- Joins a crawler's wheel to its axle. 200 a year.
- Datum: the axle's shoulder, 20 across, z outward.
- Axle: 14.98 diameter, ending at z = 12.8, with an M6 thread in the end and a 5 x 5 x 10 key whose top is 9.5 from the axis. A 17 mm washer goes under the end screw.
- Wheel: rests at z = 5, centred by a 24 mm bore that is free to z = 16.5. It has three holes for M5 on a 42 mm circle, at 60, 180 and 300 degrees. Its back is open to 90 across below z = 5.
- Behind some wheels, fixed screw heads reach z = 0.8 and come within 28.5 of the axis.
- Torque 12 N m, reversing; 390 N across the axle at z = 11.
- The wheel comes off often, the hub seldom. Wet and dusty.

The wheel is removed again and again, so its threads belong in something harder than aluminium. Stainless 303 holds them, doesn't rust, and is turned, tapped and broached without trouble.

The flange is 5 mm thick and fills the space behind the wheel. At 54 mm across it carries the three M5 threads and passes the fixed screw heads by 1.5 mm. At 12 N m each M5 screw has 12 / 0.021 / 3 = 190 N to pass, which the clamped joint takes by friction.

A spigot of 23.98 mm centres the wheel, so the screws don't have to. It keeps 1.9 mm of wall at the keyway's corners, where it is thinnest. The hub is 13 mm long, 0.2 mm more than the axle's seat. The end washer therefore presses on the hub and clamps it to the shoulder. The key bears over 10 mm, at 80 MPa.

CAD program (CadQuery, mm):

```python
"""Hub."""

import math
import cadquery as cq

LEAD_IN = 0.5                   # chamfer on bores, spigots and shaft ends
SLIP = 0.02                     # taken off a shaft for a locating fit
AXLE_D = 15
HUB_L = 13
KEY_B = 5
KEYWAY_R = 9.8
RECESS_CIRCLE = 42
RECESS_ANGLES = (60, 180, 300)
HUB_FLANGE_D = 54
HUB_FLANGE_T = 5
HUB_PILOT_D = 24


def polar(radius, angle):
    return radius * math.cos(math.radians(angle)), radius * math.sin(math.radians(angle))


def circle_of(diameter, angles):
    return [polar(diameter / 2, angle) for angle in angles]


RECESSES = circle_of(RECESS_CIRCLE, RECESS_ANGLES)


def keyway(width, reach):
    return cq.Workplane("XY").rect(reach, width, centered=(False, True))


hub = (
    cq.Workplane("XY")
    .circle(HUB_FLANGE_D / 2)
    .extrude(HUB_FLANGE_T)
    .union(cq.Workplane("XY").circle((HUB_PILOT_D - SLIP) / 2).extrude(HUB_L))
    .cut(cq.Workplane("XY").circle(AXLE_D / 2).extrude(HUB_L))
)
hub = hub.faces("<Z").edges().chamfer(LEAD_IN)
hub = hub.faces(">Z").edges(cq.selectors.RadiusNthSelector(-1)).chamfer(LEAD_IN)
hub = hub.cut(keyway(KEY_B, KEYWAY_R).extrude(HUB_L))
hub = hub.cut(cq.Workplane("XY").pushPoints(RECESSES).circle(5 / 2).extrude(HUB_FLANGE_T))

result = hub
```
